Screwed by hand onto the top of a beer tap, this cap keeps the handle lever's ball bearing in place and stops the lever when it is pulled 15 degrees. With the lever's pivot as datum, the housing's boss has an M18 x 1 thread from 0.5 to 5 mm up and ends there with a 0.7 mm chamfer, level with a plastic washer, 13.8 mm across with an 11.4 mm mouth, that must be held down; the lever's 8 mm neck rises through the middle; a collar on the lever swings above with a hollow underside of 11.9 mm radius about the pivot; and there is room down to 3 mm below. At the stop the neck pushes sideways with about 710 N. Customers see the cap among bright metal fittings, and 20,000 are made a year.

I turn it from brass bar, knurl the rim for the fingers and chrome it.

The ceiling lies 5 mm above the pivot. It seats on the boss's end and covers the washer, so that tightening has a definite end. The M18 x 1 thread takes the lower 3 mm of the 4.5 mm of boss available, lead-in included, and a plain skirt continues to 2.4 mm below the pivot.

The rest is a relief groove right under the ceiling, 1.5 mm wide and 18.5 mm across. Without it the cap wouldn't seat: a turned thread runs out about 1 mm short of a square ceiling, and the boss's chamfer makes room for only 0.7 mm. Between groove and dome 0.9 mm of brass remains.

The opening is the lever's stop. Its wall slopes at 15°, and its width is 8 / cos 15° plus the slope's share, about 11 mm at the ceiling and 13.3 mm at the top. The tilted neck therefore lies along the wall.

Above the 21 mm rim the outside is a dome of 11.4 mm radius about the pivot. The collar keeps 0.5 mm of air over it at every angle.

CAD program (CadQuery, mm):

```python
"""Bonnet."""

from math import ceil, cos, pi, radians, sin, tan
import cadquery as cq

PIVOT_Z = 16
EDGE = 0.4  # broken edges
KNURL_PITCH, KNURL_HELIX = 1, 30  # diamond knurl on the rim
KNURL_DEPTH, KNURL_POINT = 0.25, 0.02  # its grooves and its points lie so far under the turned rim
BONNET_THREAD = (18, 1)
BONNET_RELIEF = (18.5, 1.5)  # diameter and width of the groove under the ceiling, where the thread runs out
TOP_Z, TOP_THREAD_Z = 21, 16.5
POUR = 15
UPPER_NECK_D = 8
BONNET_D, BONNET_Z, DOME_R = 21, -2.4, 11.4


def section(*corners):
    """Half the section of a round piece about z. A corner is (diameter, z)."""
    return cq.Workplane("XZ").polyline([(d / 2, z) for d, z in corners]).close()


def knurl(d, start, end):
    """A round of diameter d that is covered with the knurl's pyramids; it trims a piece's rim."""
    steps, rise = 2 * round(pi * d / KNURL_PITCH), KNURL_PITCH / 2 / tan(radians(KNURL_HELIX))
    rows = ceil((end - start) / rise) + 1
    rings = []
    for k in range(rows + 1):
        ring = []
        for j in range(steps):
            r, a = d / 2 - (KNURL_DEPTH if (j + k) % 2 else KNURL_POINT), 2 * pi * j / steps
            ring.append(cq.Vector(r * cos(a), r * sin(a), start + (k - 0.5) * rise))
        rings.append(ring)
    flanks = [(ring[j], ring[(j + side) % steps], rings[k + up][j])
              for k, ring in enumerate(rings) for j in range(k % 2, steps, 2) for side in (-1, 1) for up in (-1, 1) if 0 <= k + up <= rows]
    faces = [cq.Face.makeFromWires(cq.Wire.makePolygon(corners, close=True)) for corners in (rings[0], *flanks, rings[-1])]
    return cq.Workplane(obj=cq.Solid.makeSolid(cq.Shell.makeShell(faces)))


def make_bonnet_blank():
    d, (relief_d, relief_l), ceiling, a = BONNET_THREAD[0], BONNET_RELIEF, TOP_Z - PIVOT_Z, radians(POUR)
    opening = [(UPPER_NECK_D / cos(a) + 2 * z * tan(a), z) for z in (DOME_R, ceiling)]  # its wall stops the lever
    return (
        section((d + 2 * EDGE, BONNET_Z), (BONNET_D - 2 * EDGE, BONNET_Z), (BONNET_D, BONNET_Z + EDGE), (BONNET_D, DOME_R), *opening,
                (relief_d, ceiling), (relief_d, ceiling - relief_l), (d, ceiling - relief_l),
                (d, TOP_THREAD_Z - PIVOT_Z + EDGE), (d + 2 * EDGE, TOP_THREAD_Z - PIVOT_Z))
        .revolve(360, (0, 0, 0), (0, 1, 0))
        .intersect(cq.Workplane("XY").sphere(DOME_R))
    )


result = make_bonnet_blank().intersect(knurl(BONNET_D, BONNET_Z, DOME_R))
```
